Inside each fork of a pallet truck, a 25 mm square push rod drives a roller arm through a cross tube, the eye, which is 31 mm across and 96 mm long. The rod stops 70 mm short of the eye's axis. We need whatever bridges that gap on both sides of the rod.

With the eye's axis as datum, the rod's centreline runs straight at it. The underside of the fork's top is 17 mm above. When the forks are up, the arm's own pivot tube, 30 mm across and parallel to the eye, sits 23.5 mm back toward the rod and 21.7 mm below. Nothing may touch it.

The thrust is 25 kN per rod. Use the same piece left and right if you can, 1,200 a year in all.

With the forks up, the pivot tube's top comes within 6.7 of the eye's axis. A bar of the rod's full depth would run into it, so the rod can't simply be made longer.

I use two flat plates, one on each flank of the rod, laser-cut from 20 mm S355. Each laps the rod by 40 for its welds, and its end is cut to a 31 mm arc that fits the eye. From 38 short of the eye's axis onward, the lower edge runs 4.5 below the axis instead of 9.5, which clears the tube by a little over 2.

The neck that remains is 14 deep and sits 2.5 above the line of thrust. Each plate takes 12.5 kN, which is 45 MPa directly and about 48 MPa from that offset, together some 93 MPa. The plate is symmetrical through its thickness, so one cut shape serves both sides.

The model, in CadQuery:

```python
"""Rod head. One laps each side of the rod and meets the eye; its neck clears the arm's tube when the forks are up."""

import cadquery as cq

ROD_SQUARE = 25
ROD_HEAD_L = 70
ROD_HEAD_T = 20
ROD_LAP = 40
ROD_EYE_D = 31

h, tail = ROD_SQUARE / 2, -ROD_HEAD_L - ROD_LAP
edge = [(tail, 5 - h), (-ROD_HEAD_L, 3 - h), (-50, 3 - h), (-38, -4.5), (0, -4.5), (0, h - 3), (-ROD_HEAD_L, h - 3), (tail, h - 5)]

eye = cq.Workplane("YZ").circle(ROD_EYE_D / 2).extrude(ROD_HEAD_T, both=True)

result = (
    cq.Workplane("YZ")
    .polyline(edge)
    .close()
    .extrude(ROD_HEAD_T / 2, both=True)
    .edges("|X")
    .edges("<Y")
    .fillet(3)
    .edges(cq.selectors.NearestToPointSelector((0, -38, -4.5)))
    .fillet(20)
    .cut(eye)
)
```
